- When a robot finger's middle joint folds, this link folds the fingertip with it.
- It runs on two 3 mm steel posts. With the finger straight, the upper one is 19 mm behind and 31 mm above the lower one.
- Each post stands 3 mm out of its plate. A 0.5 mm washer lies under the link, and a flat screw head 5 mm across closes the post.
- The link must swing freely, without grease, with some end play.
- What the finger grips lies in front of the link, which has to keep back from it.
- It pushes with up to 10 N. Any give shows at the fingertip.
- 1,000 a year, indoors.

Of the 3 mm on each post, the washer takes 0.5 mm and end play another 0.5 mm, which leaves 2 mm for the link. At that thickness aluminium is about 25 times as stiff as acetal, so I laser-cut it from 5052 sheet.

The holes are 36.4 mm apart. The band between them is 4.6 mm wide and bows 3.5 mm to the back. The bow keeps the band back from what the finger grips, and costs little: 10 N x 3.5 mm on a 2 x 4.6 mm section is 5 MPa, plus 1 MPa of plain compression.

Bare aluminium would gall on steel, so the link is hard anodised. The holes are drilled rather than left as cut, to 3.1 mm, and have a lead-in on one side. The eyes are 7.6 mm across: they leave 2.2 mm of metal round each hole and cover the whole screw head.

CAD program (CadQuery, mm):

```python
"""Curved link, drawn flat: the lower hole is at the origin, x runs to the finger's back, y up the finger, and the washer lies under z = 0."""

import math

import cadquery as cq

LINK_T = 2
LINK_FOOT, LINK_BOW, LINK_HEAD = (13, 47), (26, 61.5), (32, 78)
LINK_W = 4.6
LINK_EYE = 3.8
LINK_BORE = 3.1
LEAD_IN = 0.3


def seen_from(origin, points):
    """The points, measured from another origin."""
    return [(p[0] - origin[0], p[1] - origin[1]) for p in points]


def link_outline(foot, bow, head, width, eye):
    """A band along an arc, with an eye at each end."""
    path = cq.Edge.makeThreePointArc(cq.Vector(*foot), cq.Vector(*bow), cq.Vector(*head))
    center, radius = path.arcCenter(), path.radius()
    inner, outer = radius - width / 2, radius + width / 2
    start, end = (math.atan2(y - center.y, x - center.x) for x, y in (foot, head))
    middle = (start + end) / 2

    def polar(r, angle):
        return (center.x + r * math.cos(angle), center.y + r * math.sin(angle))

    def trim(r):
        """The angle from an eye's centre to where its rim meets the band's side."""
        return math.acos((r**2 + radius**2 - eye**2) / (2 * r * radius))

    foot_tip = (foot[0] + eye * math.sin(start), foot[1] - eye * math.cos(start))
    head_tip = (head[0] - eye * math.sin(end), head[1] + eye * math.cos(end))

    return (
        cq.Workplane("XY")
        .moveTo(*polar(outer, start + trim(outer)))
        .threePointArc(polar(outer, middle), polar(outer, end - trim(outer)))
        .threePointArc(head_tip, polar(inner, end - trim(inner)))
        .threePointArc(polar(inner, middle), polar(inner, start + trim(inner)))
        .threePointArc(foot_tip, polar(outer, start + trim(outer)))
        .close()
    )


foot, bow, head = seen_from(LINK_FOOT, [LINK_FOOT, LINK_BOW, LINK_HEAD])

# the sides are blended into the eyes
plate = link_outline(foot, bow, head, LINK_W, LINK_EYE).extrude(LINK_T).edges("|Z").fillet(1.5)

# bores with a lead-in on the underside, where y points the other way
underside = cq.Plane(origin=(0, 0, 0), xDir=(1, 0, 0), normal=(0, 0, -1))
result = (
    plate.copyWorkplane(cq.Workplane(underside))
    .pushPoints([(x, -y) for x, y in (foot, head)])
    .cskHole(LINK_BORE, LINK_BORE + 2 * LEAD_IN, 90)
)
```
